A 40 kg motor is lifted level at two points. This is the rear one, and 3,000 are needed a year.
- It fixes to one M8 thread in the flat, upright rear face, 12 mm below the motor's top edge.
- A cover beside it leaves a round space of 13.5 mm radius about that thread.
- The hoist has a spreader beam, so the pull is straight up. Half the motor's weight, doubled for jerks, makes 400 N.
- A shackle pin or small hook, up to 18 mm thick, must go through well above the top edge.
- It stays on the motor in coolant spray.

The pull lies in the plane of the rear face, so a flat plate is enough and needs no bend. I cut it by laser from 4 mm S235 and paint it against the coolant.

The foot has a radius of 11.5 mm round a 9 mm hole, which leaves 2 mm to the cover. The eye is 20 mm wide and sits 47.5 mm from the screw. Its lower edge is then about 25 mm above the motor's top, with room for a hook's tip.

Round the eye the plate has a radius of 16.5 mm, so 6.5 mm of steel stands on each side. That is 52 mm² for 400 N, or about 8 MPa. The thickness is there for handling knocks. A sling that slants along the motor would bend the plate, so it relies on the spreader beam.

The part in FreeCAD (millimetres):

```python
"""Lifting lug."""

import math
import FreeCAD as App
import Part
from FreeCAD import Vector

CLEAR = {2.5: 2.9, 3: 3.4, 4: 4.5, 5: 5.5, 8: 9}
LUG_T = 4
LUG_L = 47.5
LUG_FOOT_R = 11.5
LUG_EYE_R = 16.5
LUG_HOLE = 20


def polar(r, degrees):
    return r * math.cos(math.radians(degrees)), r * math.sin(math.radians(degrees))


lean = math.degrees(math.asin((LUG_EYE_R - LUG_FOOT_R) / LUG_L))
(x0, y0), (x1, y1) = polar(LUG_FOOT_R, -lean), polar(LUG_EYE_R, -lean)

foot_right, foot_left = Vector(x0, y0, 0), Vector(-x0, y0, 0)
eye_right, eye_left = Vector(x1, LUG_L + y1, 0), Vector(-x1, LUG_L + y1, 0)
outline = Part.Wire([
    Part.LineSegment(foot_right, eye_right).toShape(),
    Part.Arc(eye_right, Vector(0, LUG_L + LUG_EYE_R, 0), eye_left).toShape(),
    Part.LineSegment(eye_left, foot_left).toShape(),
    Part.Arc(foot_left, Vector(0, -LUG_FOOT_R, 0), foot_right).toShape(),
])
lug = Part.Face(outline).extrude(Vector(0, 0, LUG_T))
lug = lug.cut(Part.makeCylinder(CLEAR[8] / 2, LUG_T))
lug = lug.cut(Part.makeCylinder(LUG_HOLE / 2, LUG_T, Vector(0, LUG_L, 0)))

result = lug
Part.show(result)
```
